Between a robot's tool face and the foot of a welded gripper goes an intermediate piece that lets the gripper be taken off and put back in exactly the same place. The robot's side has a 100 H7 pilot 8 mm deep, six M10 threads on a 160 mm circle and a 10 mm pin hole at 0° on that circle; the gripper's foot, seated 30 mm ahead, is 200 mm across, with a 60 mm spigot 6 mm long and a 10 mm pin hole at 180°. Six long M10 screws of class 12.9, at 30° and every 60° from there, clamp the stack against torque peaks of 1.9 kN m, every kilogram counts against payload, and 300 are needed a year.

The screws pass right through, so this piece is only squeezed and needs no threads. That allows aluminium: about 2.3 kg, where steel would be 7.

It is a disc 200 mm across and 30 mm thick. A 6 mm spigot of 99.96 mm enters the robot's pilot, and a 60 mm bore takes the gripper's own spigot. Both are turned in one holding, so the two sides share one axis.

Spigots centre but do not set the angle. A pin pressed into each face does that, at 0° toward the robot and at 180° toward the gripper. Both lie midway between screw holes. Their holes are 13 mm deep and slightly under 10 mm, so the pins stay here when the gripper comes off. Only the same six screws hold this piece to the robot, so it is loose as soon as they are out: 2.3 kg that must be held, or it can fall.

With about 46 kN in each screw, friction holds 6 × 46 × 0.15 × 80 mm = 3.3 kN m. The pins therefore only locate. The six holes are 11 mm, which leaves the centring to the spigots.

The part in build123d (millimetres):

```python
"""Adapter."""

import math
from dataclasses import dataclass
from build123d import *

CLEAR = {3: 3.4, 4: 4.5, 5: 5.5, 6: 6.6, 8: 9, 10: 11, 12: 13.5, 16: 17.5, 20: 22, 24: 26}
PLAY = 0.04  # comes off a spigot that slips into its bore
P7 = -0.018  # on a hole that a pin is pressed into
CENTRE = ((0, 0),)
WAYS = {"+X": (1, 0, 0), "-X": (-1, 0, 0), "+Y": (0, 1, 0), "-Y": (0, -1, 0), "+Z": (0, 0, 1), "-Z": (0, 0, -1)}


def face(way, x=0, y=0, z=0):
    """A working face through a point. Its first axis is X, or Y where it looks along X."""
    return Plane((x, y, z), WAYS["+Y" if "X" in way else "+X"], WAYS[way]).location


def polar(r, angle, x=0, y=0):
    return x + r * math.cos(math.radians(angle)), y + r * math.sin(math.radians(angle))


def spread(at, points, z=0):
    return [at * Pos(x, y, z) for x, y in points]


def up(z):
    return Pos(0, 0, z)


@dataclass(frozen=True)
class Bolts:
    """A bolt circle; skip leaves out every skip-th hole."""
    d: float
    count: int
    m: int
    length: int = 0
    start: float = None
    skip: int = 0

    @property
    def points(self):
        first = 180 / self.count if self.start is None else self.start
        return [polar(self.d / 2, first + 360 * k / self.count) for k in range(self.count) if not self.skip or k % self.skip]


@dataclass
class Turned:
    """A round piece from z = start: steps of (diameter, up to z) outside and inside, with its edges broken; a cone has two diameters.
    Grooves (outside) and recesses (inside) are (diameter, from, to); threads are (male, diameter, pitch, from, to)."""
    start: float
    outside: list
    inside: list = ()
    edge: float = 0.5
    grooves: list = ()
    recesses: list = ()
    threads: list = ()
    end_hole: object = None

    @property
    def end(self):
        return self.outside[-1][1]

    def outline(self):
        """Its half section as (diameter, z)."""
        ends = lambda size: size if isinstance(size, tuple) else (size, size)
        line = lambda steps: [*dict.fromkeys((d / 2, z) for (size, end), begin in zip(steps, [self.start, *(z for _, z in steps)]) for d, z in zip(ends(size), (begin, end)))]
        points = [Vector(p) for p in line(self.outside) + line(self.inside or [(0, self.end)])[::-1]]
        section = []
        for a, b, c in zip(points[-1:] + points, points, points[1:] + points[:1]):
            size = min(self.edge, (a - b).length / 2, (c - b).length / 2)
            broken = b.X and size > 0.1 and (b - a).cross(c - b).Z > 0 and not (b - a).dot(c - b)
            section += [b + (a - b).normalized() * size, b + (c - b).normalized() * size] if broken else [b]
        return [(2 * p.X, p.Y) for p in section]

    def build(self):
        turn(self.outline())
        for d, z0, z1 in self.grooves:
            rod(2 * d, z0, z1, bore=d, mode=Mode.SUBTRACT)
        for d, z0, z1 in self.recesses:
            rod(d, z0, z1, mode=Mode.SUBTRACT)
        if self.end_hole:
            cut(up(self.end), self.end_hole)

    def listed(self):
        return [{"male": male, "d": d, "pitch": pitch, "from": [0, 0, z0], "to": [0, 0, z1]} for male, d, pitch, z0, z1 in self.threads]


def turn(outline, at=Location(), mode=Mode.ADD):
    """Revolves a half section of (diameter, z) about the normal of a face."""
    with BuildSketch(Plane.XZ, mode=Mode.PRIVATE) as section:
        Polygon(*[(d / 2, z) for d, z in outline], align=None)
    solid = revolve(section.sketch, Axis.Z, mode=Mode.PRIVATE)
    solids = Compound([place * solid for place in (at if isinstance(at, list) else [at])])
    return solids if mode == Mode.PRIVATE else add(solids.solids(), mode=mode)


def rod(d, z0, z1, at=Location(), mode=Mode.ADD, bore=0):
    return turn([(bore, z0), (d, z0), (d, z1), (bore, z1)], at, mode)


def outline(points, radius=0, at=Location()):
    with BuildSketch(Plane(at), mode=Mode.PRIVATE) as sketch:
        Polygon(*points, align=None)
        if radius:
            fillet(sketch.vertices(), radius)
    shape = sketch.sketch.face()
    return shape if shape.normal_at().dot(Plane(at).z_dir) > 0 else -shape


def box(x0, x1, y0, y1):
    return [(x0, y0), (x1, y0), (x1, y1), (x0, y1)]


@dataclass
class Drilled:
    """Holes that end in the drill's point; a blind one is drilled in a jig, with a point of 118 degrees."""
    d: float
    depth: float
    points: list = CENTRE
    z: float = 0
    ream: bool = False
    blind: bool = False

    def room(self, at):
        return turn([(0, -self.depth - (0.3 if self.blind else 0.18) * self.d), (self.d, -self.depth), (self.d, 0), (0, 0)], spread(at, self.points, self.z), Mode.PRIVATE)


def cut(at, *features):
    add([solid for feature in features for solid in feature.room(at).solids()], mode=Mode.SUBTRACT)


def machine(sides):
    """Cuts the features of each face: {name: (face, features)}."""
    for at, features in sides.values():
        cut(at, *features)


KEYS = {6: (6, 3.5, 2.8, 18), 8: (7, 4, 3.3, 18), 10: (8, 5, 3.3, 36)}  # DIN 6885, by width: height, depth in shaft and hub, length


def keyway(d, w, z0, z1):
    """In a hub; it is wider than the key by the play of a D10 slot."""
    half = (w + PLAY) / 2
    extrude(outline(box(0, d / 2 + KEYS[w][2], -half, half), 0, up(z0)), z1 - z0, mode=Mode.SUBTRACT)


TOOL_D = 200
TOOL_PILOT = 100
TOOL_BOLTS = Bolts(160, 6, 10, 35)
TOOL_PIN = [(80, 0)]
ADAPTER_T = 30
ADAPTER_BORE = 60
NECK_PIN = [(-80, 0)]
ADAPTER = Turned(-6, [(TOOL_PILOT - PLAY, 0), (TOOL_D, ADAPTER_T)], [(ADAPTER_BORE, ADAPTER_T)], 1)
ADAPTER_SIDES = {"front": (up(ADAPTER_T), [Drilled(CLEAR[10], ADAPTER_T, TOOL_BOLTS.points), Drilled(10 + P7, 13, NECK_PIN, ream=True, blind=True)]),
                 "back": (face("-Z"), [Drilled(10 + P7, 13, TOOL_PIN, ream=True, blind=True)])}


def points(body, frame, *places):
    return [(body, (frame * Pos(*place)).position) for place in places]


shape = ADAPTER
sides = ADAPTER_SIDES
teeth = ()
key = None

with BuildPart() as piece:
    shape.build()
    for row in teeth:
        row.cut()
    if key:
        keyway(*key)
    machine(sides)

result = piece.part
```
